This housing joins a robot arm's elbow drive to its upper arm under 229 N m, outdoors, 60 a year. With the elbow axis at x = y = 0 and the drive's output face at z = 0, it meets that 76 mm output (eight M4 threads, one of them on +x, and two 5 mm dowels at 112.5 and 292.5 degrees from +x, all on a 57 mm circle, cables through a 20 mm centre hole) and an octagonal sleeve along x from x = 150, axis at z = 37, 66 mm over its flats but 65.4 mm over its sides, with M4 threads in both sides and underneath at x = 170 and 215. It also holds a screw drive standing at z = 4 on two M5 threads (x = 104.5, y = ±17), whose motor covers y = 0 back to x = 6, and two boards with holes 57 x 33 mm; a collar ends it at x = 235, and a separate cover closes the top.

Drive and sleeve must stay square to each other, so one tub holds both, milled from a 6061 block; at 60 a year that needs no tooling. It is round over the elbow, 59 mm in radius, and tapers to 82 mm wide at the collar.

The floor is 6 mm thick. A recess 2 mm deep centres it on the output and leaves 4 mm there. If the dowels took all 229 N m, each would carry 4.0 kN and press on that floor with 4,020 / (5 x 4) = 201 MPa, below the alloy's yield. Seven M4 screws clamp it; the eighth would lie under the motor.

The sleeve drops into a slot 65.46 mm wide and is screwed from both sides and from below. The side screws' heads are sunk into the wall, which leaves about 6 mm under them. Round the elbow the wall is 5.5 mm, with bosses for the cover's M3 screws. The boards' screws go into threads in the floor.

The model, in CadQuery:

```python
"""Elbow housing. About the elbow's axis, x along the sleeve, with the drive's output face at z = 66 (the brief's z = 0): a tub under a cover that holds the sleeve and the screw drive."""

import math
import cadquery as cq

PITCH = {2: 0.4, 2.5: 0.45, 3: 0.5, 4: 0.7, 5: 0.8, 6: 1, 8: 1.25, 10: 1.5}
CLEAR = {3: 3.4, 4: 4.5, 5: 5.5, 6: 6.6, 8: 9, 10: 11}
HEAD = {3: 5.5, 4: 7, 5: 8.5, 6: 10}
LEAD = 0.5  # lead-in of bores and spigots
PILOT, PILOT_PLAY = 2, 0.05  # depth and play of a link's pilot on its reducer
BOND = 0.06
ARM_Z = 103  # the sleeve's axis
SLEEVE_FIT = 65.4
SLEEVE_SPAN = (150, 563)
SLEEVE_SCREWS = (170, 215)
COLLAR = (235, 330)
ELBOW_R = 59
ELBOW_SEAT = 45
HOUSING_FACE = 122
HOUSING_END = 41
HOUSING_FLOOR = 70
HUMP_SCREWS = [(-54.5, 0), *[(u, side * v) for u, v in ((0, 54.5), (110, 47), (226, 37.6)) for side in (-1, 1)]]
BLOCK = (96, 113)
BLOCK_SCREWS = 17
ELBOW_BOARDS = [(61, -22), (61, 22)]
SERVO_HOLES = (57, 33)
SIZE_25 = dict(m=4, out=21, outd=76, opcd=57, outs=8, tube=20, pin=5)
BOTH = (-1, 1)


def spoke(r, angle, centre=(0, 0)):
    return centre[0] + r * math.cos(math.radians(angle)), centre[1] + r * math.sin(math.radians(angle))


def polar(d, count, start=0, centre=(0, 0)):
    return [spoke(d / 2, start + 360 * k / count, centre) for k in range(count)]


def corners(size, centre=(0, 0)):
    return [(centre[0] + i * size[0] / 2, centre[1] + j * size[1] / 2) for i in BOTH for j in BOTH]


def normals(circles):
    """For each circle (x, y, r), anticlockwise, the outward direction of the tangent that leads on to the next."""
    return [math.degrees(math.atan2(b[1] - a[1], b[0] - a[0]) - math.acos((a[2] - b[2]) / math.dist(a[:2], b[:2]))) for a, b in zip(circles, [*circles[1:], circles[0]])]


def wrap(z, *circles):
    """The outline, at z, of a band round circles (x, y, r), anticlockwise."""
    out = normals(circles)
    band = cq.Workplane("XY", origin=(0, 0, z))
    for k, c in enumerate(circles):
        start, middle, end = [spoke(c[2], out[k - 1] + (out[k] - out[k - 1]) % 360 * t, c) for t in (0, 0.5, 1)]
        band = band.lineTo(*start) if k else band.moveTo(*start)
        band = band.threePointArc(middle, end)
    return band.close()


def seat(d, mouth, floor):
    """The cutter of a bore with a lead-in at its mouth."""
    return (
        cq.Workplane("XZ")
        .polyline([(0, mouth), (d / 2 + LEAD, mouth), (d / 2, mouth + LEAD), (d / 2, floor), (0, floor)])
        .close()
        .revolve(360, (0, 0), (0, 1))
    )


ELBOW_BOLTS = polar(SIZE_25["opcd"], SIZE_25["outs"])[1:]  # none under the screw drive's motor


def output_pins(j):
    return polar(j["opcd"], 2, 90 + 180 / j["outs"])


def on_boss_corner(edge, bosses, d):
    """Whether an upright edge is where a boss meets the pocket's wall."""
    c = edge.Center()
    return abs(c.y) > 1 and any(abs(math.dist((c.x, c.y), p) - d / 2) < 1e-4 for p in bosses)


j, half = SIZE_25, SLEEVE_FIT / 2 + 0.03
out = ELBOW_SEAT + j["out"]
bottom = out - PILOT
height = HOUSING_FACE - HOUSING_FLOOR

housing = wrap(
    bottom, (0, 0, ELBOW_R), (COLLAR[0] - 1, 1 - HOUSING_END, 1), (COLLAR[0] - 1, HOUSING_END - 1, 1)
).extrude(HOUSING_FACE - bottom)

# the pocket leaves round bosses in its wall, blended in
bosses = HUMP_SCREWS[:5]
room = (
    wrap(HOUSING_FLOOR, (0, 0, ELBOW_R - 5.5), (SLEEVE_SPAN[0] - 18, -31.3, 12), (SLEEVE_SPAN[0] - 18, 31.3, 12))
    .extrude(height)
    .cut(cq.Workplane("XY", origin=(0, 0, HOUSING_FLOOR)).pushPoints(bosses).circle(9 / 2).extrude(height))
    .edges("|Z")
    .filter(lambda e: on_boss_corner(e, bosses, 9))
    .fillet(8.2)
)
sleeve_bay = cq.Workplane("XY", origin=(100, 0, HOUSING_FLOOR)).box(
    COLLAR[0] - 100, 2 * half, height, centered=(False, True, False)
)
housing = housing.cut(room.union(sleeve_bay))

# the pilot, the cables' way in and the dowels' holes
housing = housing.cut(seat(j["outd"] + PILOT_PLAY, bottom, out)).cut(seat(j["tube"] + BOND, out, out + 10))
housing = housing.cut(
    cq.Workplane("XY", origin=(0, 0, out)).pushPoints(output_pins(j)).circle((j["pin"] + 0.03) / 2).extrude(10)
)

# the output's bolts and the boards' holes
housing = (
    housing.copyWorkplane(cq.Workplane("XY", origin=(0, 0, HOUSING_FLOOR)))
    .pushPoints(ELBOW_BOLTS)
    .hole(CLEAR[j["m"]], HOUSING_FLOOR - out)
    .pushPoints([p for at in ELBOW_BOARDS for p in corners(SERVO_HOLES, at)])
    .hole(3, HOUSING_FLOOR - bottom)
)

# countersunk from below, for the block and the sleeve
housing = (
    housing.copyWorkplane(cq.Workplane(cq.Plane((0, 0, bottom), (1, 0, 0), (0, 0, -1))))
    .pushPoints([(sum(BLOCK) / 2, side * BLOCK_SCREWS) for side in BOTH])
    .cskHole(CLEAR[5], 2.24 * 5, 90, 8)
    .pushPoints([(u, 0) for u in SLEEVE_SCREWS])
    .cskHole(CLEAR[4], 2.24 * 4, 90, 8)
)

# the cover's blind threads with their core holes
housing = (
    housing.copyWorkplane(cq.Workplane("XY", origin=(0, 0, HOUSING_FACE)))
    .pushPoints(HUMP_SCREWS)
    .hole(3, 8)
    .pushPoints(HUMP_SCREWS)
    .hole(round(3 - PITCH[3], 1), 8 + 3 * PITCH[3])
)

# the sleeve's screws from both sides
for side in BOTH:
    housing = (
        housing.copyWorkplane(cq.Workplane(cq.Plane((0, side * 50.5, ARM_Z), (1, 0, 0), (0, side, 0))))
        .pushPoints([(u, 0) for u in SLEEVE_SCREWS])
        .cboreHole(CLEAR[4], HEAD[4] + 0.5, 12, 18)
    )

result = housing
```
